Our glass lifter stores vacuum in a length of 6061 aluminium tube, 90 mm outside and 84 mm inside, lying on its side. Design the piece that closes each end and also holds the tube to the floor. There are two in a lifter, 200 a year.

Datum: the tube's axis. The floor is 2 mm sheet, 47 mm below. Two M4 x 8 screws come up through it, 22 mm either side of the axis and 4 mm beyond the tube's end face. A G1/8 fitting with a 6 mm thread points outward, 22 mm above the axis.

The inside runs at 72 kPa below atmosphere and has to stay tight. The lifter turns over in use, so the reservoir may hang in any direction. Your part may stick out at most 10 mm past the tube's end.

The end cap and foot can be one flat plate, laser-cut from 6061 so that it welds to the tube. Its upper part is a 90 mm disc that matches the tube's outside, and a 60 mm wide foot reaches down to the floor. The tube then hangs 2 mm clear of the sheet.

Vacuum hardly loads it: 0.072 MPa on an 84 mm opening is 400 N. The threads set the thickness. At 8 mm, the M4 holes enter the foot's edge at mid-thickness with 2 mm of metal on each side, and the G1/8 thread has 8 mm for a 6 mm fitting.

The M4 holes are tapped 8 mm deep for the 6 mm of screw that comes through the floor. They end blind inside the plate's thickness, with about 2 mm of metal to the sealed side, so they cannot leak. The fitting's hole lies about 15 mm inside the tube's bore, clear of the weld.

The model, in build123d:

```python
"""Reservoir end."""

from collections import namedtuple
from build123d import *

PITCH = {3: 0.5, 4: 0.7, 5: 0.8, 8: 1.25, 10: 1.5, 9.73: 0.907, 13.16: 1.337}
TAP_DRILL = {3: 2.5, 4: 3.3, 5: 4.2, 8: 6.8, 10: 8.5, 9.73: 8.8, 13.16: 11.8}
G18 = 9.73
TANK_H = 47
TANK_D = 90
TANK_END = 8
TANK_FOOT = 60
TANK_SCREWS = 44
LOW_RUN = 69
DOWN = (0, 0, -1)
Drilled = namedtuple("Drilled", "at along d depth tap tap_depth reamed", defaults=(0, 0, False))


def tapped(at, along, size, depth, thread):
    return Drilled(at, along, TAP_DRILL[size], depth, size, thread)


def tapped_through(at, along, size, thickness):
    return tapped(at, along, size, thickness + 4 * PITCH[size], thickness + 2 * PITCH[size])


def outline(points, plane=Plane.XY):
    """A sketch through corners (x, y), or (x, y, radius) where they are rounded."""
    with BuildSketch(plane) as sketch:
        with BuildLine():
            Polyline([p[:2] for p in points], close=True)
        make_face()
        for x, y, radius in (p for p in points if len(p) == 3):
            fillet(sketch.vertices().sort_by_distance((x, y, 0))[0], radius)
    return sketch.sketch


def lathed(profile):
    """A profile of (diameter, z) revolved about Z."""
    with BuildPart() as part:
        revolve(outline([(d / 2, *rest) for d, *rest in profile], Plane.XZ), Axis.Z)
    return part.part


def drill(holes):
    """Cuts drilled and tapped holes, with their 118 degree points, into the part being built."""
    for hole in holes:
        mouth = [(hole.tap, 0), (hole.tap, hole.tap_depth), (hole.d, hole.tap_depth)] if hole.tap else [(hole.d, 0)]
        tool = lathed([(0, 0), *mouth, (hole.d, hole.depth), (0, hole.depth + 0.3 * hole.d)])
        add(Plane(hole.at, z_dir=hole.along) * tool, mode=Mode.SUBTRACT)


TANK_HOLES = [tapped_through((0, LOW_RUN - TANK_H, TANK_END), DOWN, G18, TANK_END),
              *[tapped((side * TANK_SCREWS / 2, -TANK_H, TANK_END / 2), (0, 1, 0), 4, 11, 8) for side in (-1, 1)]]


def tank_end_blank():
    with BuildSketch() as sketch:
        Circle(TANK_D / 2)
        Rectangle(TANK_FOOT, TANK_H, align=(Align.CENTER, Align.MAX))
    return sketch.sketch


with BuildPart() as part:
    extrude(tank_end_blank(), TANK_END)
    drill(TANK_HOLES)

result = part.part
```
